Job: close the front of a roll shaft's bearing and hold its shaft seal. Z runs forward from the wall's face.

The bearing sits in a bore of 100 with its front face at z -3. It floats and needs at least 1 mm free in front. The shaft is 65 in diameter there and turns at 126 rpm. The seal is 65 × 85 × 10. Four M6 threads lie on a circle of 112. A roll hub turns from z 30 on, and neighbouring posts leave a round space of 140.

The same shape must also fit a bearing block 124.9 wide that slides up and down in a window of 125, flush with the wall. There it overlaps the wall and mustn't rub on it.

Wire scale falls on it constantly. Four of these go straight onto the wall in each machine: 160 a year.

All its working faces are round and share one axis, so I turn it from C45 bar and drill the screw holes afterwards.

A spigot of 99.9 centres the cap in the bearing's bore. It is 2 long, which leaves the bearing its 1 mm of float. The seal presses into a bore of 85 and stops against a lip at z 12. The lip's hole of 69 clears the shaft by 2 and shields the seal from falling scale.

The flange is 136 in diameter and ends at z 16, well short of the roll hub. Its first 1.5 is only 123 in diameter. On a sliding block, that step fits inside the window, and the wider rim passes 1.5 in front of the wall.

The M6 heads are sunk 6.5 deep, below the front face. The cap is blackened.

CAD program (CadQuery, mm):

```python
"""Lower bearing cap."""

import cadquery as cq

CLEAR = {4: 4.5, 5: 5.5, 6: 6.6, 8: 9, 10: 11, 12: 13.5, 16: 17.5, 20: 22}
SINK = {4: 8, 5: 10, 6: 11, 8: 15, 10: 18, 12: 20, 16: 26, 20: 33}
PLAY = 0.05  # a side, in slideways and pilots
ROLL_BEARING = (55, 100, 25)  # 22211
NECK_D = 65
SPIGOT = 2  # of the front caps
CAP_D, CAP_T, CAP_PCD = 136, 16, 112
ROLL_SEAL = (65, 85, 10)
WINDOW_W = 125


def sunk(size):
    return size + 0.5


edge = 0.5  # chamfer of the outside corners
spigot_r = ROLL_BEARING[1] / 2 - PLAY
window_r = (WINDOW_W - 2) / 2
cap_r = CAP_D / 2
relief_r = (ROLL_BEARING[1] - 8) / 2
seal_r = ROLL_SEAL[1] / 2
seal_top = ROLL_SEAL[2] + 2
neck_r = (NECK_D + 4) / 2

profile = [
    # outside, upward
    (spigot_r - edge, -SPIGOT),
    (spigot_r, -SPIGOT + edge),
    (spigot_r, 0),
    (window_r - edge, 0),
    (window_r, edge),
    (window_r, 1.5),
    (cap_r - edge, 1.5),
    (cap_r, 1.5 + edge),
    (cap_r, CAP_T - edge),
    (cap_r - edge, CAP_T),
    # bore, downward
    (neck_r + edge, CAP_T),
    (neck_r, CAP_T - edge),
    (neck_r, seal_top + edge),
    (neck_r + edge, seal_top),
    (seal_r, seal_top),
    (seal_r, edge),
    (seal_r + edge, 0),
    (relief_r, 0),
    (relief_r, -SPIGOT + edge),
    (relief_r + edge, -SPIGOT),
]

cap = (
    cq.Workplane("XZ")
    .polyline(profile)
    .close()
    .revolve(360, (0, 0, 0), (0, 1, 0))
    .faces(">Z")
    .workplane(origin=(0, 0, CAP_T))
    .polarArray(CAP_PCD / 2, 45, 360, 4)
    .cboreHole(CLEAR[6], SINK[6], sunk(6))
)

result = cap
```
